A grounding cable needs an end that can be clamped into a bronze block and taken out again. This part stays on that end for good.

Distances are from the tip, along the axis.

- Cable: 67.4 mm² of fine copper rope, 11.9 mm across, under an 18.5 mm jacket.
- Block: round seats of 14.1 mm on both sides of a gap that runs from 18 to 39 mm.
- An eye of 14.5 mm bore, 17 mm long, pulls down in the middle of that gap with 12 kN.
- From 49 mm on, the room around it widens at 45 degrees, and from 53 mm on it is 22 mm across.
- 27 kA for 15 cycles, with no section poorer than the cable's own.
- Rain must not reach the strands.
- 6,000 a year.

Copper is the obvious metal for the current. It can be turned from bar, though it is gummy, makes long chips and wants sharp tools, and tin keeps the contact sound outdoors. A closed round die swages the barrel to 14 mm, which fits both the seat and the eye.

Swaging leaves a 9.2 mm bore, 66 mm² for 67.4 mm² of rope, so the strands end up packed solid. The wall alone is 87 mm² of copper. The bore stops short of the tip, with at least 3 mm of metal closing it. At the other end a shroud, 20 mm outside and 8 long, is crimped to 17.3 inside, so it grips the 18.5 jacket and shuts water out. Total length is 61 mm.

The gap is the hard part. As an empty tube the barrel would see about 170 MPa in bending under the eye. The packed rope shares that and swaging hardens the copper, but it needs a test.

The model, in OpenSCAD:

```openscad
// Plain ferrule.

$fn = 96;

CRIMP_BORE = 9.2;
PLAIN_D = 14;
PLAIN_L = 61;
PLAIN_END = 6;
// crimped on the jacket, which it grips and seals
SHROUD_D = 20;
SHROUD_BORE = 17.3;
SHROUD_L = 8;
JACKET_END = SHROUD_L - PLAIN_L;

function slope(angle) = tan(angle);

// Barrel and shroud as [radius, z], from the solid tip to the mouth.
function plain_outside(barrel, shroud) = [
    [barrel / 2 - 0.8, 0],
    [barrel / 2, -0.8],
    [barrel / 2, JACKET_END + (shroud - barrel) / 2],
    [shroud / 2, JACKET_END],
    [shroud / 2, -PLAIN_L]
];

// The rooms for jacket and rope, from the mouth; each ends in a drill's cone.
function plain_inside(bore, shroud) = [
    [shroud / 2, -PLAIN_L],
    [shroud / 2, JACKET_END],
    [bore / 2, JACKET_END + (shroud - bore) / 2 * slope(31)],
    [bore / 2, -PLAIN_END],
    [0, bore / 2 * slope(31) - PLAIN_END]
];

rotate_extrude()
    polygon(concat(
        [[0, 0]],
        plain_outside(PLAIN_D, SHROUD_D),
        plain_inside(CRIMP_BORE, SHROUD_BORE)
    ));
```
